Needed: a tyre for a fast remote-control camera car that runs on tarmac, gravel and wet grass. Datum: the wheel's axis and middle plane.
- Ground: 85 mm below the axis, unladen.
- Rim: flanges 124 mm across, outer faces at ±35 mm. Each face has a groove 1.8 mm deep, from 57.8 to 60.3 mm radius at its floor.
- A screwed ring on each side leaves a 2.3 mm gap outside the flange, between 57.8 and 63 mm radius, to hold the tyre.
- Inside: a foam liner of 163.6 mm diameter carries the load; there is no air pressure.
- Load: 114 N at rest and 340 N in bumps, with 5 N m of drive at up to 2,860 rpm.
- Width: 90 mm at most, to clear the suspension at full lock.
- 600 a year.

Grip and flex call for natural rubber, and 600 a year justify a mould. Four segments form the tread and draw outward, since a plain two-part mould would lock in the grooves. The finished tyre is stretched off its core.

Each bead is 2.7 mm thick in a 2.3 mm gap, so the ring squeezes it by 0.4 mm. A rib 2.2 mm wide drops into the rim's groove and stops the bead from being pulled outward from under the ring.

The tread is 3.2 mm thick, which fills the space between the liner and the 85 mm radius. Grooves 1.7 mm deep leave 1.5 mm of rubber beneath. The slanting ones widen outward and the rubber gives, so the segments release. There are 28 pitches round the tyre, and the two halves are shifted by half a pitch, so their edges do not strike the road together. With its side ribs the tyre is just under 82 mm wide.

The part in CadQuery (millimetres):

```python
"""Tyre."""

import cadquery as cq

TYRE_R = 85
TYRE_HALF_W = 40
RIM_HALF_W = 35
RING_R = 63
BEAD_R = 58
BEAD_T = 2.7
BEAD_RIB_W, BEAD_RIB_H = 2.2, 1.8  # it lies in a groove of the rim's flange
TREAD_T, GROOVE_DEPTH, GROOVE_W, TREAD_PITCHES = 3.2, 1.7, 2.2, 28
SHOULDER_GROOVE_Z, WALL_RIB = 22.5, (69, 70.5, 0.8)


def outline(points):
    """A closed polygon; a third number rounds that corner."""
    corners = [p[:2] for p in points]
    sketch = cq.Sketch().polygon(corners + corners[:1])
    for x, y, radius in [p for p in points if len(p) > 2]:
        sketch = sketch.reset().vertices(cq.selectors.NearestToPointSelector((x, y, 0))).fillet(radius)
    return sketch.reset()


def both_y(points):
    return [p for p in points if p[1]] + [(p[0], -p[1], *p[2:]) for p in points[::-1] if p[1]]


def turned(points):
    """Revolves a half section, given as (radius, z), about z."""
    return cq.Workplane("XZ").placeSketch(outline(points)).revolve(360, (0, 0, 0), (0, 1, 0))


def ring(outer, bore, z0, z1):
    return [(bore / 2, z0), (outer / 2, z0), (outer / 2, z1), (bore / 2, z1)]


BEAD_RIB = [(BEAD_R, RIM_HALF_W - BEAD_RIB_H), (BEAD_R + BEAD_RIB_W, RIM_HALF_W - BEAD_RIB_H, 0.5), (BEAD_R + BEAD_RIB_W, RIM_HALF_W)]
TYRE_INSIDE = [*BEAD_RIB, (RING_R + 1.5, RIM_HALF_W), (70, TYRE_HALF_W - 2.3, 6), (TYRE_R - 2.5 - TREAD_T, TYRE_HALF_W - 5, 7), (TYRE_R - TREAD_T, 14, 50)]
TYRE_OUTSIDE = [(BEAD_R, RIM_HALF_W + BEAD_T), (RING_R + 0.6, RIM_HALF_W + BEAD_T), (RING_R + 1.6, TYRE_HALF_W - 0.6), (72, TYRE_HALF_W + 0.4, 20),
                (TYRE_R - 2.5, TYRE_HALF_W - 2, 8), (TYRE_R, 14, 50)]
SQUARE_GROOVE, VEE_GROOVE = [(10, GROOVE_W), (-2, GROOVE_W)], [(3.5, 0.6), (-0.5, 3.5)]  # (depth under the crown, width)
TREAD_GROOVES = [([(-3, 41), (-1.5, 30), (3, SHOULDER_GROOVE_Z)], SQUARE_GROOVE), ([(-5, SHOULDER_GROOVE_Z), (3, 13.5), (13, 7)], VEE_GROOVE),
                 ([(-4, 8), (3, 2.5), (10, -1)], VEE_GROOVE)]  # (round the tyre, across it)


def groove_plan(points, depth, width):
    """An arc through three points, widened to a band with square ends."""
    points = [cq.Vector(*p) for p in points]
    arc = cq.Edge.makeThreePointArc(*points)
    centre, radius = arc.arcCenter(), arc.radius()
    inner, outer = [
        [(centre + (p - centre) * (1 + side * width / 2 / radius)).toTuple()[:2] for p in points]
        for side in (-1, 1)
    ]
    return (
        cq.Workplane("YZ", origin=(TYRE_R - depth, 0, 0))
        .moveTo(*inner[0])
        .threePointArc(inner[1], inner[2])
        .lineTo(*outer[2])
        .threePointArc(outer[1], outer[0])
        .close()
        .val()
    )


floor = [(TYRE_R - 6, TYRE_HALF_W + 2), (TYRE_R - 2.5 - GROOVE_DEPTH, TYRE_HALF_W - 3.5, 6), (TYRE_R - GROOVE_DEPTH, 14, 50)]
grooves = cq.Workplane("XY")
for s in (1, -1):
    for line, levels in TREAD_GROOVES:
        plans = [groove_plan([(t, s * z) for t, z in line], depth, width) for depth, width in levels]
        groove = cq.Workplane(obj=cq.Solid.makeLoft(plans, True))
        grooves = grooves.union(groove.rotate((0, 0, 0), (0, 0, 1), (s > 0) * 180 / TREAD_PITCHES))
grooves = grooves.cut(turned([(0, TYRE_HALF_W + 2), *both_y(floor), (0, -TYRE_HALF_W - 2)]))

tyre = turned([*both_y(TYRE_OUTSIDE), *both_y(TYRE_INSIDE)[::-1]])
for s in (1, -1):
    tyre = tyre.union(turned(ring(2 * WALL_RIB[1], 2 * WALL_RIB[0], s * (TYRE_HALF_W - 1), s * (TYRE_HALF_W + WALL_RIB[2]))))
    tyre = tyre.cut(turned(ring(3 * TYRE_R, 2 * (TYRE_R - 1 - GROOVE_DEPTH), s * (SHOULDER_GROOVE_Z - GROOVE_W / 2), s * (SHOULDER_GROOVE_Z + GROOVE_W / 2))))
tread = [
    groove.moved(cq.Location((0, 0, 0), (0, 0, 1), i * 360 / TREAD_PITCHES))
    for i in range(TREAD_PITCHES)
    for groove in grooves.solids().vals()
]

result = cq.Workplane(obj=tyre.val().cut(*tread).clean())
```
